- Sets the height of a sensor board under a boom strip on a small racing robot; 4 a year.
- Datum: the axis of an M2 x 8 screw that comes up through a 2.2 mm hole in the 1 mm sensor board.
- The strip's underside is 2.5 mm above the board's top. The strip is 1.5 mm thick and a nut goes on above it.
- The board's rear edge is 3 mm from the axis.
- The screw's head gets covered for good after assembly. The board must still come off from above, by the nut alone.
- Clamp load about 200 N; indoor use.

The covered head is the real problem: with a plain sleeve, the screw could turn with the nut and nobody could hold it. So this spacer is tapped M2 right through. Tightened against the board, it locks the screw in place as a stud, and the nut above then comes off alone. Six threads fit in the 2.5 mm height.

At 4.5 mm diameter it stays 0.75 mm inside the board's edge and leaves 1.25 mm of wall round the thread. Over the 2.2 mm hole it presses on about 12 mm² of board, so 200 N gives 17 MPa, which circuit board bears.

It is turned and tapped from 303 stainless bar, which cuts cleanly at this size and needs no coating.

The model, in CadQuery:

```python
"""Spacer. Holds a front screw in the sensor board, as a stud for the strip."""

import cadquery as cq

M2 = 2
SPACER_D, SPACER_H = 4.5, 2.5

spacer = (
    cq.Workplane("XY")
    .circle(SPACER_D / 2)
    .circle(M2 / 2)  # tapped M2
    .extrude(SPACER_H)
)

result = spacer
```
